Fitters wire a circuit breaker's control circuits to a moulded terminal block and need to see which terminal is which.

- The marker sits on the block's lowest front face, a flat of 242 × 7.8 mm just below the screws.
- The lower tier has 24 terminals at a pitch of 10 mm, centred on that face. The upper tier has 23, offset by half a pitch. The marker must run past all of them.
- It must lie flat and not catch on wires that are pushed in above it.
- It stays on for the breaker's life, indoors, beside warm equipment.
- Quantity: 1,200 a year.

A strip that only carries lettering can be a film. Polyester keeps its size in a warm cubicle, prints well and is die-cut from the sheet, so the part needs no mould.

The strip is 240 mm long, 24 pitches of 10 mm, so each lower terminal has a field of its own and the upper tier's numbers fall on the lines between. At 7.5 mm high it leaves about 0.15 mm above and below on the flat, and 1 mm at each end. It therefore has to be placed against an edge rather than by eye.

Its thickness of 0.2 mm gives wires no edge to catch. The corners are rounded to 0.5 mm, as sharp ones lift first. It is held by adhesive.

CAD program (OpenSCAD, mm):

```openscad
// Terminal marker.

$fn = 96;

WAY = 10;

width = 24 * WAY;
height = 7.5;
radius = 0.5;
thickness = 0.2;

module label() {
    rotate([90, 0, 0])
        linear_extrude(height = thickness)
            offset(r = radius)
                square([width - 2 * radius, height - 2 * radius], center = true);
}

label();
```
